A drone of 120 kg lands on two runners, each carried by two legs 380 mm apart. The leg fittings are rings, 48.8 mm long and bored 31.95 mm, that are glued on and located by an M3 screw from one side; they reach 20.4 mm below the runner's axis. Foam sleeves with a 31.8 mm bore and 50 mm outside go over both ends, from 217 to 449 mm from the middle, and rest on the ground. A hard landing brings 3.4 kN down each leg. Design the runner; 120 a year are wanted.

Everything that mates with the runner is a round bore, so it is a sawn length of 6061 tube, 31.75 mm outside with a 1.6 mm wall, anodised.

Carried on its sleeves alone, the tube couldn't take 3.4 kN a leg: over the 143 mm from leg to sleeve middle that would be about 450 MPa. It doesn't have to. The fittings hang only 4.6 mm above flat ground. Even on unyielding sleeves the tube bends that far at about 1.1 kN a leg, with 149 MPa, and then the fittings stand on the ground right under the legs.

At 890 mm it ends 4 mm inside the sleeves, so no metal edge meets the ground or a shin. A 3.2 mm hole in one wall at each leg, 190 mm from the middle, takes the locating screw.

The model, in FreeCAD:

```python
"""Skid."""

import FreeCAD as App
import Part
from FreeCAD import Vector

locator_clear = 3.2
leg_x = 190
skid_length = 890
leg_d = 31.75
gear_wall = 1.6
X = Vector(1, 0, 0)
Y = Vector(0, 1, 0)
SIDES = (1, -1)


def rod(at, way, d, length):
    return Part.makeCylinder(d / 2, length, at, way)


def tube(d, bore, start, end, way=X):
    at = way * start
    return rod(at, way, d, end - start).cut(rod(at, way, bore, end - start))


skid = tube(leg_d, leg_d - 2 * gear_wall, -skid_length / 2, skid_length / 2)
for s in SIDES:
    skid = skid.cut(rod(X * (s * leg_x), Y, locator_clear, leg_d))

result = skid
Part.show(result)
```
